A robot's front bumper needs a carrier inside its cover. Origin: floor, midway between the wheels; forward is −y; angles run from the nose.

It swivels 1.2° each way on a slider's 7 mm post at y = −135, between the slider's top at z = 57.5 and the underside of a cap at z = 66, whose nose reaches 15 mm ahead of the post's axis. Slider and cap move back 4 mm with it. The cover's inner face is at radius 172.4. Its six 5 mm pegs end at z = 68, radius 164.5, at ±8°, ±42° and ±74°. Three 25 mm receiver boards sit at z = 69.5, radius 161, at 0° and ±53°, with screws 18 mm apart.

Side switches at y = −17, z = 39 have their tips at x = ±163.3 and must be pressed 1 to 2 mm. Springs 6 mm across push out at y = −32.5, z = 53, ending at x = ±162; the carrier is lowered over them. A 1 mm centring wire presses forward at z = 58, ±13.5° to ±17°. Full-speed hits of an 11.3 kg robot end on pan webs, up to z = 50, at x = ±20, ±44 and ±84. The swivel ends on pan stops at y = −1.5 and −6.5, x = ±161.4, up to z = 43. The pan's rim is at z = 34. The need is 3,000 a year.

I make the carrier one ABS moulding: an arc of 168 mm inside radius, 3.8 mm thick and 32 mm high, which runs out into two straight tails. A hard hit squeezes the arc between cover and webs, so the pivot doesn't carry it.

A tongue reaches back to the post. Its bore is 8.35 mm high, and a heel and a rib steady it against sagging. Skids hang 1 mm above the pan's rim and land there if someone leans on the bumper.

The tails lie at x = ±164. At the switches, 118 mm behind the pivot, 1.2° moves them 118 × tan 1.2° = 2.5 mm: about 1 mm to reach the tip and 1.5 mm to press it. Each has a flat at x = 162 for its spring's end to slide on, with a ramp below that squeezes the spring as the carrier is lowered.

Small ledges above and below the wire hold its tips. Sockets take the cover's pegs, screwed from below. The mould parts at z = 59, through the tongue.

CAD program (FreeCAD, mm):

```python
"""Arc plate."""

import FreeCAD as App
import Part
from FreeCAD import Vector
from math import radians, tan

WALL, THIN = 2.5, 2
DRAFT, FINE = 1, 0.6  # degrees on walls; on ribs, bosses and deep pockets
PILOT_S, CLEAR_S, BOSS_S = 1.75, 2.5, 5  # for 2.2 thread-forming screws
PAN_TOP = 34
WINDOW_ANGLES = [-53, 0, 53]
ARC_R, ARC_T, ARC_LOW, ARC_Z, ARC_TOP, TAIL_X, TAIL_END = 168, 3.8, 36, 59, 68, 164, 0
PEG_ANGLES, PEG_R, PEG_Z = [-74, -42, -8, 8, 42, 74], 164.5, 68
SKID_ANGLES, SKID_R, SKID_GAP = [-37, -19, 19, 37], 162, 1
DOCK_R, DOCK_Z, DOCK_SCREW = 161, 69.5, 9
BUMP_Y = -135
TRAY_Z = 44
SIDE_SPRING_Y = -32.5
LAND_X, LAND_Y, SPRING_RAMP = 162, (-46, -25), (4.9, 12, 9)  # the flat on which a side spring's end slides; the ramp under it: depth, height, width
SLIDER_MID = 8
SLIDER_HALF = 5.5
SLIDER_TOP = SLIDER_MID + SLIDER_HALF
CAP_Z = 22
POST_PIVOT = 7
CAP_NOSE = 15
TONGUE_HEEL = 11.5
WIRE_D = 1
WIRE_TIP_ANGLES = (13.5, 17)


def symmetric(half):
    """A closed outline from its left half."""
    return [*half, *((-x, y) for x, y in reversed(half))]


def ahead(angle, r, x=0):
    """A place on the front arc, so many degrees left of the nose; its -y looks outward."""
    turn = App.Rotation(Vector(0, 0, 1), angle)
    return App.Placement(turn.multVec(Vector(x, -r, 0)), turn)


def put(shape, places):
    """Copies of a shape at several places."""
    return [shape.transformed(place.toMatrix()) for place in places]


def mirrored(shape):
    return shape.mirror(Vector(0, 0, 0), Vector(1, 0, 0))


def lean(height, draft=FINE):
    return abs(height) * tan(radians(draft))


def block(x0, x1, y0, y1, root, tip, draft=FINE):
    """A rectangular block from the level root to the level tip; it narrows on the way."""
    inset = lean(tip - root, draft)
    a, b = (0, inset) if tip > root else (inset, 0)  # at the lower and the upper level
    # a wedge tapers along its y, so it is made lying down
    wedge = Part.makeWedge(x0 + a, min(root, tip), -y1 + a, -y1 + b, x0 + b,
                           x1 - a, max(root, tip), -y0 - a, -y0 - b, x1 - b)
    wedge.rotate(Vector(0, 0, 0), Vector(1, 0, 0), 90)
    return wedge


def boss(d, root, tip, draft=FINE):
    """A round boss, d across at its tip."""
    base, way, height = Vector(0, 0, root), Vector(0, 0, 1 if tip > root else -1), abs(tip - root)
    if draft:
        return Part.makeCone(d / 2 + lean(height, draft), d / 2, height, base, way)
    return Part.makeCylinder(d / 2, height, base, way)


def arc(tip):
    """An arc that runs out into two straight tails, from its middle level to the level tip."""
    inset = lean(tip - ARC_Z)
    outside = boss(2 * (ARC_R + ARC_T - inset), ARC_Z, tip).common(
        block(-TAIL_X - ARC_T, TAIL_X + ARC_T, -200, TAIL_END, ARC_Z, tip))
    inside = boss(2 * (ARC_R + inset), ARC_Z, tip, -FINE).common(
        block(-TAIL_X, TAIL_X, -200, TAIL_END + 1, ARC_Z, tip, -FINE))
    return outside.cut(inside)


SHELF_LOW, SHELF_TOP = ARC_Z - WALL / 2, ARC_Z + WALL / 2
WIRE_Z = TRAY_Z + SLIDER_TOP + WIRE_D / 2
LEDGE_ANGLES = (WIRE_TIP_ANGLES[0] + 1, WIRE_TIP_ANGLES[1] - 0.8)  # the wire's tips lie over the first ledge and under the second


def dock_screws():
    return [ahead(a, DOCK_R, way * DOCK_SCREW) for a in WINDOW_ANGLES for way in (-1, 1)]


def pivot_socket():
    """The tongue's bore, drafted like the slider's post."""
    return boss(POST_PIVOT + 0.2, TRAY_Z + SLIDER_TOP, TRAY_Z + CAP_Z)


def spring_ramp(start, end):
    """What is cut from the left tail between two y, so that it squeezes the side spring as the bumper is lowered."""
    depth, height, _ = SPRING_RAMP
    corners = [
        Vector(LAND_X - depth, start, ARC_LOW),
        Vector(LAND_X + depth, start, ARC_LOW),
        Vector(LAND_X - depth, start, ARC_LOW + 2 * height),
    ]
    section = Part.Face(Part.makePolygon(corners + corners[:1]))
    return section.extrude(Vector(0, end - start, 0))


def spring_land():
    """On the left tail: a flat as wide as the side spring's end slides in any bump."""
    upper, lower = (block(LAND_X, TAIL_X + 1, *LAND_Y, ARC_Z, edge) for edge in (ARC_TOP, ARC_LOW))
    return upper.fuse(lower).cut(spring_ramp(*LAND_Y))


def land_recess():
    """Behind that flat, open above, to keep the wall even."""
    return block(LAND_X + 3, TAIL_X + ARC_T + 1, LAND_Y[0] + 5, LAND_Y[1] - 3, ARC_TOP, ARC_LOW + SPRING_RAMP[1])


def tongue(seat, under_cap):
    """The tongue with its gusset, pivot boss and rib, around the pivot."""
    heel, toe, r = TONGUE_HEEL - 9, -ARC_R - BUMP_Y + 10, 9
    outline = Part.Wire([
        Part.Arc(Vector(r, heel, seat), Vector(0, heel + r, seat), Vector(-r, heel, seat)).toShape(),
        Part.LineSegment(Vector(-r, heel, seat), Vector(-r, toe, seat)).toShape(),
        Part.Arc(Vector(-r, toe, seat), Vector(0, toe - r, seat), Vector(r, toe, seat)).toShape(),
        Part.LineSegment(Vector(r, toe, seat), Vector(r, heel, seat)).toShape(),
    ])
    plate = Part.Face(outline).extrude(Vector(0, 0, SHELF_TOP - seat))

    front = -ARC_R - BUMP_Y
    corners = [Vector(x, y, SHELF_LOW) for x, y in symmetric([(20, front - 1), (34, front + 2), (34, front + 5.5), (8, -10)])]
    gusset = Part.Face(Part.makePolygon(corners + corners[:1])).extrude(Vector(0, 0, SHELF_TOP - SHELF_LOW))

    pivot = boss(POST_PIVOT + 4, SHELF_TOP, under_cap)
    pivot.rotate(Vector(0, 0, 0), Vector(0, 0, 1), -90)  # its seam lies inside the rib
    # the tongue's heel lies on the slider and this rib under the cap's nose, so that the tails can't sag onto the pan
    rib = block(-1.2, 1.2, 0.5 - CAP_NOSE, -POST_PIVOT / 2 - 1, SHELF_TOP, under_cap)
    return plate.fuse([gusset, pivot, rib]).removeSplitter()


def make_arc_plate():
    """Carries the cover and the dock receivers, and swivels on the slider by its tongue; its tails press the side switches."""
    reliefs = Part.makeCompound([
        spring_ramp(SIDE_SPRING_Y - SPRING_RAMP[2] / 2, SIDE_SPRING_Y + SPRING_RAMP[2] / 2),
        land_recess(),
    ])
    seat, under_cap = TRAY_Z + SLIDER_TOP + 0.05, TRAY_Z + CAP_Z - 0.1

    land = spring_land()
    part = arc(ARC_TOP).fuse([arc(ARC_LOW), land, mirrored(land)]).removeSplitter()
    part = part.cut([*reliefs.Solids, *mirrored(reliefs).Solids]).removeSplitter()

    added, removed = [], []
    for angle, (z0, z1) in zip(LEDGE_ANGLES, ((-2.4, -0.6), (0.6, 2.4))):
        ledge = block(-2, 2, -1, 2.5, WIRE_Z + z0, WIRE_Z + z1, 0)
        added += put(ledge, [ahead(side * angle, ARC_R) for side in (1, -1)])

    # skids land on the pan's rim when a hand or foot presses the bumper down
    skid = block(-1.2, 1.2, SKID_R - ARC_R - ARC_T + 0.3, 0, ARC_Z, PAN_TOP + SKID_GAP)
    added += put(skid, [ahead(a, SKID_R) for a in SKID_ANGLES])

    added.append(tongue(seat, under_cap).translated(Vector(0, BUMP_Y, 0)))
    removed.append(pivot_socket().translated(Vector(0, BUMP_Y, 0)))

    dock = block(-12.5, 12.5, DOCK_R - ARC_R - 0.8, 4, SHELF_LOW, SHELF_TOP, 0)
    added += put(dock, [ahead(a, DOCK_R) for a in WINDOW_ANGLES])

    # bosses for thread-forming screws, cored down to their root
    depth = DOCK_Z - SHELF_TOP
    added += put(boss(BOSS_S, SHELF_TOP, DOCK_Z), dock_screws())
    removed += put(boss(PILOT_S + lean(min(depth, 8)) - 2 * lean(depth), DOCK_Z, SHELF_TOP), dock_screws())
    removed += put(boss(PILOT_S, DOCK_Z, DOCK_Z - 0.3, 45), dock_screws())

    # sockets for the cover's pegs
    pegs = [ahead(a, PEG_R) for a in PEG_ANGLES]
    added += put(boss(8.4, ARC_Z, PEG_Z + 1.5), pegs)
    removed += put(boss(4.8, SHELF_LOW, PEG_Z - THIN, DRAFT), pegs)
    removed += put(boss(CLEAR_S, PEG_Z - THIN, PEG_Z, 0), pegs)
    removed += put(boss(BOSS_S + 0.3, PEG_Z + 1.5, PEG_Z, 0), pegs)

    part = part.fuse(added).removeSplitter()
    return part.cut(removed).removeSplitter()


result = make_arc_plate()
Part.show(result)
```
